- This part does two jobs in a breaker pole: it leads the arc from the opening contact arm to a stack of splitter plates, and it carries the root of the bimetal that trips on overload.
- Datum: the point where the calibration screw's axis meets the bimetal's upper face. The screw pushes toward +y.
- Bimetal: 7 mm wide, fixed to this part at y = 0 between x = -2.5 and 2.5.
- The open arm ends at x = -16.9, y = 5.5.
- The last splitter plate's face is at x = -4.0, from y = 24.5 upward.
- The housing offers a rib at x = -10.2, y = 2.8, a 45 degree slot for the edges at x = -9.4, y = 9.9, and a lip at x = -2.4, y = 21 to 23.5. Slot and lip may cover 1 mm of each edge.
- The screw presses with about 18 N, an estimate to be tested, and must be able to shift the bimetal's root.
- Only arc current flows in it, up to 6 kA.
- 1,500,000 a year.

One bent strip can guide the arc and hold the bimetal, because a knee joins the two places. I stamp it from 1 mm mild steel, which welds well to the bimetal and is stiffer than copper, and plate it with copper.

- It is 7 mm wide, like the bimetal. With 1 mm of each edge in the housing, 5 mm of its face stay bare for the arc's root.
- The knee points at the open arm and stops about 2 mm from it, so the arc can cross.
- From the knee one leg climbs at 45 degrees, then runs straight beside the last splitter plate for 8 mm, 1.6 mm away from it.
- The other leg returns to the bimetal and ends in a flat about 5 mm long for the weld. It flexes over the housing's rib when the screw is turned. The stress there is 18 x 10.2 / (7 x 1² / 6) = 157 N/mm², so the setting needs a test for creep.
- The knee of the free strip is bent to 60.2 degrees, 2.5 more open than the 57.7 at which it sits in the housing. Made to the seated shape it would lie there unsprung and press on the screw with 0 N instead of about 18 N. The program draws the free strip, so the flat for the weld lies about 0.7 mm below the brief's y = 0 and leans by 2.5 degrees; in the housing the screw lifts it.
- Inside bend radii are 1 mm, one thickness.

CAD program (build123d, mm):

```python
"""Arc runner, drawn free, before the calibration screw lifts its lower leg. The brief's datum lies at x = 0, y = -20.5, in the middle of the strip's width."""

from build123d import *

STRIP_W = 7
STEEL_T = 1
BIMETAL_Y = -20.5
ROOT_X = -2.5
TAIL_X = 2.5
RUNNER = [(-1.9, 12), (-1.9, -3.1), (-15.8, -17), (ROOT_X, BIMETAL_Y + STEEL_T / 2), (TAIL_X, BIMETAL_Y + STEEL_T / 2)]  # as it sits
RUNNER_FREE = 2.5  # its knee is bent so many degrees more open than it sits, and presses the bimetal on the calibration screw
KNEE = Vector(*RUNNER[2])
FREE_RUNNER = RUNNER[:3] + [KNEE + (Vector(*point) - KNEE).rotate(Axis.Z, -RUNNER_FREE) for point in RUNNER[3:]]


def strip_outline(path, thickness, radius):
    """A bent strip seen on edge, from its centre line and inside radius."""
    with BuildSketch() as edge:
        with BuildLine():
            FilletPolyline(*path, radius=radius + thickness / 2)
        trace(line_width=thickness)
    return edge.face()


def strip(path, thickness, width=STRIP_W, radius=None):
    extrude(strip_outline(path, thickness, radius or thickness), width / 2, both=True)


with BuildPart() as runner:
    strip(FREE_RUNNER, STEEL_T)

result = runner.part
```
